One block should carry the vacuum and nitrogen lines of a wafer coater through valve and pressure sensor. It hangs behind a 1.5 mm rear panel, which can be cut to suit.

Each line has:
- an inlet through the panel and an outlet facing inward, both for G1/8 fittings with 6 mm of thread
- a valve, 22 × 36 mm, with two 3 mm ports 12 mm apart on its long centre line, sealed by 4 × 1.5 mm O-rings, and two M3 screws at opposite corners, 7.5 and 14.5 mm off its middle
- a transmitter, 22 mm across, with 12 mm of G1/4 thread

Vacuum is at least 60 kPa below atmosphere and must pass at least 2.5 mm everywhere. Nitrogen arrives at 34 kPa and should flow at 10 to 20 L/min without adjustment. A cable tie mount, M4, goes on the inward face. 60 a year.

Straight drillings in one block replace separate fittings and their leaks. It is milled from 6061, 100 × 85 × 34 mm.

The lines lie 36 mm apart, which leaves 14 mm between neighbouring valves. In each, a 5 mm channel comes in from the panel's side and another from the inward side. They stop about 6 mm apart, under the valve, so gas must go up one 3 mm port and down the other. No cross-drilling needs a plug. The transmitter's thread opens into the outlet channel, 65 mm from the panel, and so reads what the valve lets through.

In the nitrogen line the valve's inlet port narrows to 1.5 mm. At 34 kPa gas leaves such a hole at about 220 m/s: 1.77 mm² × 220 m/s × 0.7 is some 16 L/min, with nothing to set.

Two M5 threads, 80 mm apart in the panel's face, hold the block outside both inlets.

CAD program (build123d, mm):

```python
"""Manifold. Two lines, vacuum and purge: inlet, up into the valve and down again, past the transmitter, outlet."""

import math
from build123d import *

WIDTH = 620  # cabinet, across and front to back
HALF = WIDTH / 2
SHEET = 1.5
DUCT_THREAD_L = 8
MANIFOLD_X, GAS_Z, MANIFOLD_W, MANIFOLD_L, MANIFOLD_H, CHANNELS = 115, 140, 100, 85, 34, 36
CHANNEL_D, VALVE_IN, VALVE_PORTS, VALVE_PORT_D, GAUGE_IN, RESTRICTOR, RESTRICTOR_DOWN = 5, 28, 12, 3, 65, 1.5, 10
INLET_DEEP, OUTLET_DEEP = VALVE_IN - VALVE_PORTS / 2 + 2, MANIFOLD_L - VALVE_IN - VALVE_PORTS / 2 + 2
VALVE_THREAD_L, MANIFOLD_THREAD_L, GAUGE_PORT_L, GAUGE_DEEPER = 7, 12, 14, 2.5
PORT_RING_SEAT = 7
PORT_RING_DEEP = 1.15
VALVE_W = 22
VALVE_L = 36
VALVE_H = 20
VACUUM_X, PURGE_X = MANIFOLD_X - CHANNELS / 2, MANIFOLD_X + CHANNELS / 2
PORT_THREAD_L = 7.5
PORT_DEEPER = 2
G8, G4 = (9.73, 0.907), (13.157, 1.337)  # G1/8 and G1/4, ISO 228: diameter and pitch
PITCH = {3: 0.5, 4: 0.7, 5: 0.8, 6: 1, 8: 1.25, 10: 1.5}
TAP_DRILL = {3: 2.5, 4: 3.3, 5: 4.2, 6: 5, 8: 6.8, 10: 8.5, G8[0]: 8.8, G4[0]: 11.8}
DRILL_POINT = 140
X = Vector(1, 0, 0)
Y = Vector(0, 1, 0)


def facing(point, way, x_dir=None):
    """The place at a point whose z looks along `way`."""
    return Location(Plane(point, x_dir=x_dir, z_dir=way))


MANIFOLD_MOUNT = facing((MANIFOLD_X, HALF - SHEET - MANIFOLD_L, GAS_Z), -Y, X)
MANIFOLD_AT = Pos(MANIFOLD_X, HALF - SHEET, GAS_Z)
LINES = [Pos(x, HALF - SHEET, GAS_Z) for x in (VACUUM_X, PURGE_X)]
VALVES = [line * Pos(0, -VALVE_IN, MANIFOLD_H / 2) for line in LINES]
VALVE_SCREWS = [valve * Pos(side * (VALVE_W / 2 - 3.5), side * (VALVE_L / 2 - 3.5), VALVE_H) for valve in VALVES for side in (-1, 1)]
VALVE_INLETS, VALVE_OUTLETS = [[valve * Pos(0, side * VALVE_PORTS / 2, 0) for valve in VALVES] for side in (1, -1)]
GAUGES = [line * Pos(0, -GAUGE_IN, MANIFOLD_H / 2) for line in LINES]
MANIFOLD_SCREWS = [MANIFOLD_AT * facing((side * (MANIFOLD_W / 2 - 10), SHEET, 0), Y) for side in (-1, 1)]
INLET_FITTINGS = [line * facing((0, 0, 0), Y) for line in LINES]
OUTLET_FITTINGS = [line * facing((0, -MANIFOLD_L, 0), -Y) for line in LINES]


def outline(points, plane=Plane.XY):
    """A closed outline through the points; a third number rounds that corner."""
    with BuildSketch(plane) as sketch:
        Polygon(*[point[:2] for point in points], align=None)
        for x, y, radius in [point for point in points if len(point) == 3]:
            fillet(sketch.vertices().sort_by_distance((x, y, 0))[0], radius)
    return sketch.sketch


def section(points, base=0):
    """Half the section of a round piece, as radius and height; the height `base` is the piece's origin."""
    return outline([(r, z - base, *corner) for r, z, *corner in points], Plane.XZ)


def cut_at(piece_at, places, profile, below=0):
    """Cuts a round hole of that half section under each place, out of the piece in hand, which stands at piece_at."""
    with BuildPart() as hole:
        revolve(section(profile), axis=Axis.Z)
    with Locations(*[piece_at.inverse() * place * Pos(0, 0, -below) for place in places]):
        add(hole.part, mode=Mode.SUBTRACT)


def point_of(drill):
    return drill / 2 / math.tan(math.radians(DRILL_POINT / 2))


def holes(piece_at, places, d, depth, below=0):
    """Through holes and counterbores."""
    cut_at(piece_at, places, [(0, 0), (d / 2, 0), (d / 2, -depth), (0, -depth)], below)


def drilled(piece_at, places, d, depth, below=0):
    """Blind holes, with the drill's point."""
    cut_at(piece_at, places, [(0, 0), (d / 2, 0), (d / 2, -depth), (0, -depth - point_of(d))], below)


def tapped(piece_at, places, d, depth, below=0, deeper=None):
    """Blind threads, drilled deeper than they are tapped: by `deeper` where it is given, else by three pitches."""
    drill, floor = TAP_DRILL[d], depth + (deeper or 3 * PITCH[d])
    cut_at(piece_at, places, [(0, 0), (d / 2, 0), (d / 2, -depth), (drill / 2, -depth), (drill / 2, -floor), (0, -floor - point_of(drill))], below)


with BuildPart() as block:
    Box(MANIFOLD_W, MANIFOLD_L, MANIFOLD_H, align=(Align.CENTER, Align.MAX, Align.CENTER))
    tapped(MANIFOLD_AT, INLET_FITTINGS + OUTLET_FITTINGS, G8[0], PORT_THREAD_L, deeper=PORT_DEEPER)
    drilled(MANIFOLD_AT, INLET_FITTINGS, CHANNEL_D, INLET_DEEP)
    drilled(MANIFOLD_AT, OUTLET_FITTINGS, CHANNEL_D, OUTLET_DEEP)
    drilled(MANIFOLD_AT, VALVE_INLETS[:1] + VALVE_OUTLETS, VALVE_PORT_D, MANIFOLD_H / 2)
    drilled(MANIFOLD_AT, VALVE_INLETS[1:], VALVE_PORT_D, RESTRICTOR_DOWN)
    drilled(MANIFOLD_AT, VALVE_INLETS[1:], RESTRICTOR, MANIFOLD_H / 2)  # it sets the purge's flow
    holes(MANIFOLD_AT, VALVE_INLETS + VALVE_OUTLETS, PORT_RING_SEAT, PORT_RING_DEEP)
    tapped(MANIFOLD_AT, GAUGES, G4[0], GAUGE_PORT_L, deeper=GAUGE_DEEPER)
    tapped(MANIFOLD_AT, VALVE_SCREWS, 3, VALVE_THREAD_L, below=VALVE_H)
    tapped(MANIFOLD_AT, MANIFOLD_SCREWS, 5, MANIFOLD_THREAD_L, below=SHEET)
    tapped(MANIFOLD_AT, [MANIFOLD_MOUNT], 4, DUCT_THREAD_L)

result = block.part
```
